Design the piston of a double-acting air cylinder with a 20 mm bore.

- It travels between two flat rubber stops, 215.5 mm apart, and the stroke must be 200 to 201.4 mm.
- It is fixed to a 7.96 mm rod that ends in a square shoulder and an M6 stud, 12 mm long, of which the first 2 mm are an undercut neck. The rod must sit centrally. Locking compound holds the thread and seals it against air.
- It carries three rings: a seal (14 mm inside, 2.24 mm wide, 20.6 mm outside when free), a split magnet (14 x 19.4 x 4 mm) and a split guide ring (18 x 19.85 x 2.5 mm).
- The rod's other support is a bush in the front cover, and the span between bush and guide ring should be as long as possible.
- Switches outside the tube sense the magnet.
- Air thrust reaches 314 N, and end blows 1.2 kN.
- Light weight helps, since the stops absorb its energy. 20,000 a year.

A length of 15 mm gives a stroke of 215.5 - 15 = 200.5 mm, which leaves 0.9 mm of the band for the stops to give. The order of the grooves follows from the span: the guide ring goes at the rear, the seal at the rod side and the magnet between them.

The grooves are 2.5, 4.25 and 2.7 mm wide, each a little wider than its ring. The lands measure 19.6 mm, so the guide ring stands 0.125 mm proud of them and keeps metal off the tube.

An 8 mm pilot bore, 2.5 mm deep, centres the rod's shank, and its floor takes the shoulder. The M6 thread runs on through the piston; the stud ends 0.5 mm short of the rear face.

Aluminium 6061-T6 is light and doesn't shield the magnet. Lands, grooves, pilot and thread are turned in one chucking, which keeps them concentric.

CAD program (build123d, mm):

```python
"""Piston. Rod side on z = 0."""

from build123d import *

BORE = 20
ROD_D = 8  # the rod's nominal diameter, and the plain pilot bore's
EDGE = 0.3  # broken edges and small lead-ins
PISTON_D = BORE - 0.4
PISTON_L = 15
SEAL_GROOVE = (1.8, 2.5, 14)
MAGNET_GROOVE = (5.5, 4.25, 14)
WEAR_GROOVE = (10.9, 2.7, 18)
PILOT_L = 2.5  # centres the piston on the rod
STUD_D = 6  # M6 into the piston


def half_section(*points):
    """A face to revolve about Z, from (radius, z) corners."""
    with BuildSketch(Plane.XZ) as section:
        with BuildLine():
            Polyline(*points, close=True)
        make_face()
    return section.sketch


def ring_section(inner_d, outer_d, start, width):
    """The rectangular section of a ring or groove."""
    return half_section((inner_d / 2, start), (outer_d / 2, start), (outer_d / 2, start + width), (inner_d / 2, start + width))


with BuildPart() as piston:
    with BuildSketch():
        Circle(PISTON_D / 2)
    extrude(amount=PISTON_L)
    chamfer(piston.edges().filter_by(GeomType.CIRCLE), EDGE)
    for start, width, root_d in (SEAL_GROOVE, MAGNET_GROOVE, WEAR_GROOVE):
        revolve(ring_section(root_d, BORE, start, width), Axis.Z, mode=Mode.SUBTRACT)
    Hole(STUD_D / 2)
    with Locations(Plane.YX):
        CounterSinkHole(ROD_D / 2, ROD_D / 2 + EDGE, PILOT_L, 90)

result = piston.part
```
